This partition keeps coarse dirt and clean air apart in a robot vacuum's bin, and carries the fan. x from the middle to the machine's left, y forward from the machine's centre.

- It closes the bin body's opening: x ±104.5 from y −79.5, widening behind −103, with a rear wall of 166.9 mm radius. An exhaust panel brings that to 165.8 mm within x ±37.5. A notch in the front wall, x ±98.4, runs on to y −77.5.
- All supports in the body lie in one plane. Four 2.9 mm screws pass through at (±100.6, −122) and (±50.6, −148.5).
- Fan axis at (0, −141.5). The impeller is 39 mm in diameter, its blades start 9 mm from the axis and turn 0.6 mm from this part's face, and it draws up to 2.5 l/s through this part.
- The fan's housing takes 2.2 mm screws at (−22.5, −130), (29.5, −130) and (−23.5, −153); about 80 g hang there.
- A 12 mm test finger must not reach the impeller.
- A foam gasket is stuck to the other face.

50,000 are needed a year.

A flat plate is enough, because the body supports it round the fan and at its screws. It is injection moulded in ABS, 1.8 mm thick. Its edge keeps 0.25 mm from the body's walls and about 0.2 mm from the exhaust panel, and a tongue 196 mm wide fills the notch in the front wall, so coarse dirt can't pass there.

The air hole is 23 mm across, a little wider than the 18 mm circle where the blades start. Six 1.6 mm bars, moulded in one piece with the plate, divide it: five run from side to side, 4.6 mm apart from centre to centre, and one crosses them in the middle. A plain cross of two bars would keep a 12 mm ball out, as the largest ball that passes a quarter is 8.6 mm. But a jointed test finger has a narrower tip, of 4 mm radius, which would go through, and the blades turn only 2.4 mm below the plate's outer face. In the 3 mm slots between the five bars even a tip of 2 mm radius sinks only 0.7 mm, which leaves 1.7 mm to the blades; a trial with the finger is still needed. About 243 mm² remains open, and 2.5 l/s passes at 10 m/s.

Screw holes are 3.3 and 2.6 mm, with clearance for both screw sizes. The face has no ribs, which leaves the gasket a plain surface to seal on.

The model, in CadQuery:

```python
"""Bin plate, as it lies with the machine on its top: z runs from the machine's top toward the floor, and the fan is on the side of PLATE_Z."""

import math
import cadquery as cq

WALL = 2
CORNER = WALL / 2
LARGE_CLEAR = 3.3
SMALL_CLEAR = 2.6
RIM_R = 169
SEAM_Z = 61.5
TAPER = 2.5  # of the side wall
BIN_X = 106.5
BIN_FRONT = -77.5
BIN_SHOULDER = -102
BIN_CORNER = (124, -116)
BIN_SCREWS = [(100.6, -122), (50.6, -148.5)]
PLATE_Z, PLATE_TOP, PLATE_FRONT_X = 59.5, 61.3, 98
FAN_Y = -141.5
FAN_EYE = 23
SCROLL_SCREWS = [(-22.5, -130), (29.5, -130), (-23.5, -153)]
VENT_X = 35.5
THICK = PLATE_TOP - PLATE_Z


def tan(degrees):
    return math.tan(math.radians(degrees))


def pair(*points):
    """Each point, and its twin on the other side."""
    return [(side * x, y) for x, y in points for side in (1, -1)]


def wall_radius(z):
    return RIM_R - (SEAM_Z - z) * tan(TAPER)


def level(y=0):
    """The plate's lower plane, with its origin at y."""
    return cq.Workplane("XY", origin=(0, y, PLATE_Z))


def bay(gap=0, front=BIN_FRONT):
    """The bin's plan, run out past the rim."""
    slope = (BIN_CORNER[1] - BIN_SHOULDER) / (BIN_CORNER[0] - BIN_X)
    far = (BIN_CORNER[0] + 20, BIN_CORNER[1] + 20 * slope)
    half = [(BIN_X, front), (BIN_X, BIN_SHOULDER), far, (far[0], -190)]
    plan = level().polyline(half + [(-x, y) for x, y in reversed(half)]).close()
    return plan.offset2D(gap, "intersection") if gap else plan


# Parts what the rollers sweep in from the air that the nozzle draws, and carries the fan
plate = (
    level()
    .circle(wall_radius(PLATE_Z) - WALL - 0.25)
    .extrude(THICK)
    .intersect(bay(-WALL - 0.25).extrude(THICK))
    .edges("|Z and (>X or <X or >Y)")
    .fillet(CORNER)
)
plate = plate.union(level(BIN_FRONT - 2).rect(2 * PLATE_FRONT_X, 4).extrude(THICK))

vent = (
    level(-162.5)
    .rect(2 * (VENT_X + 2.5), 25)
    .extrude(THICK)
    .cut(level().circle(wall_radius(PLATE_Z) - WALL - 1.3).extrude(THICK))
)
plate = plate.cut(vent)

plate = plate.cut(level(FAN_Y).circle(FAN_EYE / 2).extrude(THICK))
bars = level(FAN_Y).rarray(1, 4.6, 1, 5).rect(FAN_EYE + 1, 1.6).extrude(THICK)
bars = bars.union(level(FAN_Y).rect(1.6, FAN_EYE + 1).extrude(THICK))
plate = plate.union(bars)  # slots of 3 keep a test finger's tip from the fan

plate = plate.cut(level().pushPoints(pair(*BIN_SCREWS)).circle(LARGE_CLEAR / 2).extrude(THICK))
plate = plate.cut(level().pushPoints(SCROLL_SCREWS).circle(SMALL_CLEAR / 2).extrude(THICK))

result = plate
```
